A vacuum pump's ball bearing gets its oil from a unit on the pump's side. This part is the unit's body.

Datum: a flat on the pump, its centre line, and heights in mm from the pump body's underside.
- The flat ends at 73. Above it, as far as 99, and below 0 the pump stands 7 proud; from 99 up it widens to 23.5 proud.
- Oil ways in the flat: feed at 28, central; returns at 19 and 46, both 13 to the left, seen from outside.
- M5 threads 32 either side, at 26 and 64.
- Bought pump: 14 mm bore, upright on a lid under the oil, 59 to its shoulder, 6 mm lead stem on top.
- Bought flow switch: M16 × 1.5, shoulder 32 behind its seat, same stem.
- Both leads end in plugs hidden behind the block. Their cable leaves by a groove in the pump, 8 deep, at 78 to 88.
- At least 20 ml of oil, at 1 hPa; filled from either side; drained also when this side lies lowest.
- Reach: 80 from the flat. 600 a year.

Oil, pump and switch share one block of aluminium 6061-T6, milled and anodised, so no pipe can leak. It measures 56 × 84 × 112 mm. An 8 mm pad on its back clears the parts that stand 7 mm proud.

The sump opens downward, 35 × 58 mm and 31 mm deep. The fillers' lips lie 12 mm above the lid, which gives 24 ml. Two M10 drains in the front serve the lying pump.

From the pump's shoulder a 2.5 mm riser leads up to the switch at 81 mm, and a second leads down to the feed. It runs on to the sump's roof, where an M6 set screw must close it: left open, it starves the bearing while the switch still sees flow. Both returns fall into a 6 mm shaft through the sump's roof at 14 mm, below the lower return. Recesses 1.14 mm deep squeeze 1.5 mm O-rings by 24% at the flat. A pocket 13 mm deep hides the plugs.

The lead-ins of the pump's bore and of both stem bores are 0.45 mm wide and 1.5 mm long, which gives 17°. At only 0.45 mm long they would stand at 45°, where 15 to 20° is the rule, and could cut the O-rings.

The model, in CadQuery:

```python
"""Oil block."""

import cadquery as cq

M3 = (3, 0.5)  # diameter, pitch
M6 = (6, 1)
M10F = (10, 1)
M16 = (16, 1.5)
CORD = 1.5  # of the O-ring under a port's plug
OIL_BACK = 8
OIL_FRONT = 56
OIL_W = 84
OIL_Z = (-17, 95)
PAD_Z = (2, 72)
FILLER_X, FILLER_Z, SENSOR_Z = 30, 3, 81
SUMP_X = 32
SUMP = (35, 58, 6.5)
SUMP_TOP = 14
FEED_Z, RETURN_Y, RETURN_Z, SPILL_Z, DELIVERY_X = 28, -13, 19, 46, 24  # oil returns from under and from over the bearing
PUMP_X = 41
PUMP_Y = 5.5
PUMP_LEDGE = 42
SENSOR_LEDGE = 21
CARTRIDGE_D = 14
STEM_D = 6
PLUG_ROOM, PLUG_ROOM_Z, PLUG_ROOM_X, LEAD_Z = (50, 34, 6), 72, 13, 60
FLIP = cq.Location((0, 0, 0), (1, 0, 0), 180)


def pos(x, y, z=0):
    return cq.Location((x, y, z))


def radial(angle, r, z, side=0):
    """A place whose z points level, at the angle from +x, and whose y points up."""
    plane = cq.Plane(origin=(r, side, z), xDir=(0, 1, 0), normal=(1, 0, 0))
    return cq.Location((0, 0, 0), (0, 0, 1), angle) * cq.Location(plane)


OIL_BOLTS = [radial(0, OIL_FRONT, z, y) for y in (-32, 32) for z in (26, 64)]
LID_BOLTS = [pos(SUMP_X + x, y, OIL_Z[0]) * FLIP for x in (-14, 14) for y in (-37.5, 37.5)]
OIL_WAYS = [radial(0, 0, z, y) * FLIP for z, y in ((FEED_Z, 0), (RETURN_Z, RETURN_Y), (SPILL_Z, RETURN_Y))]
FILLERS = [pos(FILLER_X, 0) * radial(a, OIL_W / 2 - 2, FILLER_Z) for a in (-90, 90)]
DRAINS = [radial(0, OIL_FRONT, -8, y) for y in (-18, 18)]
SENSOR = radial(0, OIL_FRONT - 3, SENSOR_Z)
STEMS = [pos(PUMP_X, PUMP_Y, PUMP_LEDGE) * FLIP, radial(0, SENSOR_LEDGE, SENSOR_Z)]  # where the leads of pump and flow switch leave the oil


def drilling(places, d, depth, mouth=None, flat=False):
    """Cutters that go down from their places; mouth: (radius, z) corners at the top of the hole."""
    r = d / 2
    point = 0 if flat else 0.6 * r
    section = [(0, 0), *(mouth or [(r, 0)]), (r, -depth), (0, -depth - point)]
    cutter = cq.Workplane("XZ").polyline(section).close().revolve(360, (0, 0, 0), (0, 1, 0)).val()
    return [cutter.moved(place) for place in places]


def tapped(places, thread, depth, beyond=3):
    d, pitch = thread
    core = round(d - pitch, 1)
    return drilling(places, core, depth + beyond, [(d / 2, 0), (d / 2, -depth), (core / 2, -depth)])


def seat(places, d, depth, above=0):
    """A flat-bottomed counterbore or spot face, begun `above` its place."""
    return drilling([p * pos(0, 0, above) for p in places], d, depth + above, flat=True)


def seal_bore(places, d, depth, lead_in=(0.45, 1.5)):  # wide, long: 17 degrees, so that the ring isn't cut
    """A bore that an O-ring slides into."""
    return drilling(places, d, depth, [(d / 2 + lead_in[0], 0), (d / 2, -lead_in[1])], flat=True)


def counterbored(places, d, thickness, head_d, head_h):
    return seat(places, head_d, head_h) + drilling(places, d, thickness + 0.3)


def port(places, thread, depth, beyond=3):
    """A tapped port with a recess for the O-ring under its plug's head."""
    return seat(places, thread[0] + 2 * CORD, 0.76 * CORD) + tapped(places, thread, depth, beyond)


OIL_HOLES = [
    *counterbored(OIL_BOLTS, 5.5, OIL_FRONT, 10, 6),
    *tapped(LID_BOLTS, M3, 8, 2),
    *seat(FILLERS, 28, 0, 2),
    *port(FILLERS, M16, 14),
    *port(DRAINS, M10F, 10, 2),
    *seat([SENSOR], 22, 0, 3),
    *port([SENSOR], M16, 9, 2.5),
    *seat([SENSOR], CARTRIDGE_D, OIL_FRONT - 3 - SENSOR_LEDGE),
    *seal_bore([pos(PUMP_X, PUMP_Y, SUMP_TOP) * FLIP], CARTRIDGE_D, PUMP_LEDGE - SUMP_TOP),
    *seal_bore(STEMS, STEM_D, LEAD_Z + 3 - PUMP_LEDGE),
    *drilling([radial(0, PLUG_ROOM_X, LEAD_Z, PUMP_Y) * FLIP], 5, PUMP_X - PLUG_ROOM_X),
    *seat(OIL_WAYS, 11.5, 1.14),
    *drilling(OIL_WAYS, 4.5, DELIVERY_X + 1),
    *drilling([pos(DELIVERY_X, RETURN_Y, SUMP_TOP) * FLIP], 6, SPILL_Z - SUMP_TOP + 3),
    *tapped([pos(DELIVERY_X, 0, SUMP_TOP) * FLIP], M6, 8, 2),
]
OIL_RISERS = [
    *drilling([pos(PUMP_X, 0, PUMP_LEDGE) * FLIP], 2.5, SENSOR_Z - PUMP_LEDGE),
    *drilling([pos(DELIVERY_X, 0, SUMP_TOP) * FLIP], 2.5, SENSOR_Z - SUMP_TOP),
]

OIL_SIDE = [(OIL_BACK, OIL_Z[0]), (OIL_FRONT, OIL_Z[0]), (OIL_FRONT, OIL_Z[1] - 3), (OIL_FRONT - 5, OIL_Z[1]), (OIL_BACK, OIL_Z[1]),
            (OIL_BACK, PAD_Z[1]), (0, PAD_Z[1]), (0, PAD_Z[0]), (OIL_BACK, PAD_Z[0])]
OIL_CORNER = 3

corners = (
    cq.Workplane("XY")
    .pushPoints([(OIL_FRONT, -OIL_W / 2), (OIL_FRONT, OIL_W / 2)])
    .polygon(4, 2 * OIL_CORNER)
    .extrude(100, both=True)
)
sump = (
    cq.Workplane("XY", origin=(SUMP_X, 0, OIL_Z[0]))
    .box(SUMP[0], SUMP[1], SUMP_TOP - OIL_Z[0], centered=(True, True, False))
    .edges("|Z")
    .fillet(SUMP[2])
)
plug_room = (
    cq.Workplane("YZ", origin=(0, 0, PLUG_ROOM_Z))
    .box(PLUG_ROOM[0], PLUG_ROOM[1], PLUG_ROOM_X, centered=(True, True, False))
    .edges("|X")
    .fillet(PLUG_ROOM[2])
)

block = (
    cq.Workplane("XZ")
    .polyline(OIL_SIDE)
    .close()
    .extrude(OIL_W / 2, both=True)
    .cut(corners)
    .cut(sump)
    .cut(plug_room)
)
for hole in OIL_HOLES + OIL_RISERS:
    block = block.cut(hole)

result = block
```
